- Lies under the screw heads along the front edge of an equipment box's lid, and helps to keep that edge from bowing up between the screws.
- The lid is 3 mm aluminium sheet, 226 mm wide, with 6 mm corner radii. A sponge gasket pushes it up from below.
- Five M5 button screws, heads 9.5 mm across, stand 53 mm apart in a row 8 mm behind the front edge. The middle one is on the centre line.
- The strip must not stick out over the lid's front or sides.
- Exposed to weather and to knocks from tools laid on the lid.
- 100 a year.

A second layer under the heads is the simplest way to stiffen this edge without a thicker lid. The strip is 2 mm thick. Over its width, two loose layers have a stiffness of 3³ + 2³ = 35 against 27 for the lid alone, about 30% more.

It is 14 mm wide with the holes on its middle line, so the 9.5 mm heads bear on it all round, and it ends 1 mm behind the lid's front edge. At 224 mm long it stays 1 mm inside each side. The 3 mm corner radii keep it within the lid's rounded corners.

Five 5.5 mm holes at 53 mm pitch match the screws. Everything lies in one plane, so a laser cuts the piece complete from 6061 sheet. It is left unpainted, because paint would be chewed up under screw heads that are undone for service.

CAD program (CadQuery, mm):

```python
"""Lid strip."""

import cadquery as cq

LID_SCREWS = [(258, 53 * k) for k in range(-2, 3)]
LID_STRIP = (14, 224, 2)
CLEAR = {2.5: 2.9, 3: 3.4, 4: 4.5, 5: 5.5, 6: 6.6, 8: 9}


def make_strip(length, width, thick, m=None, screws=()):
    strip = (
        cq.Workplane("XY")
        .box(length, width, thick, centered=(True, True, False))
        .edges("|Z")
        .fillet(3)
    )
    if screws:
        holes = cq.Workplane("XY").pushPoints(screws).circle(CLEAR[m] / 2).extrude(thick)
        strip = strip.cut(holes)
    return strip


result = make_strip(*LID_STRIP, 5, [(0, y) for _, y in LID_SCREWS])
```
